- A small step plate on the front deck of a 1/14 dump truck. It also covers the loudspeaker's opening and must let the sound out.
- Datum: the first of two M2 threads in the 1.5 mm steel deck; u runs along the deck's front edge towards the cab, v forward. The second thread is at u = 61, v = 0.
- Speaker slot in the deck: 20 x 8, long side along u, centred at u = 35, v = -1.
- A 3.2 mm hole in the deck at u = 28, v = 8 must stay open.
- Free flat area: u from -8 to 67 (cab wall), v from -11 (hood) to 14 (bend of the deck), with the outer front corner cut off from (-8, 10) to (-4, 14).
- Loads: fingers and spilt sand. Used outdoors.
- Quantity: 120 a year.

A flat piece of 1 mm DC01, laser-cut and painted black, does the job. The deck below supports it all over, so it needs no folds.

It measures 71 x 13.5 mm, which covers the slot and both threads and stays 1 mm off the cab wall. Two 2.4 mm holes take M2 screws.

The tread pattern is also the speaker grille: 22 holes of 1.8 mm in three staggered rows. Seven of them lie fully over the slot and give 7 × 2.5 = 18 mm² of opening; two more lie partly over it. The others carry the pattern along the plate, and a stone that would block the slot stays on top.

A 5 mm round notch in the front edge keeps the deck's 3.2 mm hole open. Two holes of the pattern are left out beside it, as they would leave too thin a bridge.

CAD program (FreeCAD, mm):

```python
"""Tread plate, in the truck's axes: x forward, y towards the cab, underside on z = 0. The brief's datum lies at x = 189, y = -80, so u = y + 80 and v = x - 189."""

import math
import FreeCAD as App
import Part
from FreeCAD import Vector

CLEAR = {1.6: 1.8, 2: 2.4, 2.5: 2.9, 3: 3.4, 4: 4.5, 6: 6.2}
PANEL = 1
TREAD_X, TREAD_SCREWS, TREAD_NOTCH = (183.5, 197), [(189, -80), (189, -19)], (197, -52)


def circles(points, d):
    return [Part.makeCylinder(d / 2, PANEL + 2, Vector(x, y, -1)) for x, y in points]


y0, y1 = TREAD_SCREWS[0][1] - 5, TREAD_SCREWS[1][1] + 5
plate = Part.makeBox(TREAD_X[1] - TREAD_X[0], y1 - y0, PANEL, Vector(TREAD_X[0], y0, 0))
plate = plate.makeFillet(1, [e for e in plate.Edges if e.BoundBox.ZLength > PANEL / 2])

spots = [(TREAD_X[0] + 3 + 3.7 * i, -65 + 5 * j + 2.5 * (i % 2)) for i in range(3) for j in range(8)]
holes = circles([p for p in spots if math.dist(p, TREAD_NOTCH) > 4.4], 1.8) + circles([TREAD_NOTCH], 5)
holes += circles(TREAD_SCREWS, CLEAR[2])

result = plate.cut(holes)
Part.show(result)
```
